We need a bracket that joins a slide's bearing block to the tilting base below it. Two of them carry a grinding head between them.

Datum is the front edge of the base plate's top face. The base offers a flat steel seat from 0 to 75 mm back. The block's flat underside is 95 mm higher, runs from 110 to 230 mm back, and is 50 mm wide. Both joints are permanent. Each bracket takes 220 N of weight, and when somebody hauls on the head's handle, a tipping moment of about 120 N m front to back. The grinding wheel also drags the head sideways, with about 60 N for each bracket, 430 mm in front of the block's middle. Wet grit again. Make it 24 a year.

Most of the load lies in one upright plane, so a flat plate on edge is the right shape: 12 mm S235, laser-cut, with no bends. It leans back from the 75 mm seat to the full 120 mm length of the block, so neither joint wastes weld length.

The narrowest part is just above the foot, about 54 mm across the slope. There 120 N m gives 120,000 / (12 x 54² / 6) = 21 MPa. The weight acts at most 111 mm from the middle of that section and adds up to 220 x 111 / (12 x 54² / 6) = 4 MPa, which makes 25 MPa. The wheel's drag, taken at the slide's axis 120 mm above the seat, bends the plate sideways with 60 x 120 / (54 x 12² / 6) = 6 MPa. It also twists it with 60 N x 430 mm = 26 N m, a shear of 3 x 26,000 / (54 x 12²) = 10 MPa. All this is small beside the 235 MPa at which S235 yields, and the head stays stiff when the handle is pulled.

Under the middle of the 50 mm block, a 12 mm plate leaves 19 mm on each side for fillet welds. Upright edges 10 mm high at the front of the foot and the rear of the top keep the weld ends off a sharp point. Paint goes on after welding.

The model, in CadQuery:

```python
"""Cradle web, the bracket drawn lying flat: x runs back, y up, z through its thickness. The front edge of the base plate's top face is at x = 850, y = 710."""

import cadquery as cq

PLATE_T = 12
CRADLE_Y = (850, 925)
CRADLE_TOP = 710
ROD_Z = 830
BLOCK_W = 50
BLOCK_Y = (960, 1080)

top = ROD_Z - BLOCK_W / 2
result = (
    cq.Workplane("XY")
    .polyline([
        (CRADLE_Y[0], CRADLE_TOP),
        (CRADLE_Y[1], CRADLE_TOP),
        (BLOCK_Y[1], top - 10),
        (BLOCK_Y[1], top),
        (BLOCK_Y[0], top),
        (CRADLE_Y[0], CRADLE_TOP + 10),
    ])
    .close()
    .extrude(PLATE_T)
)
```
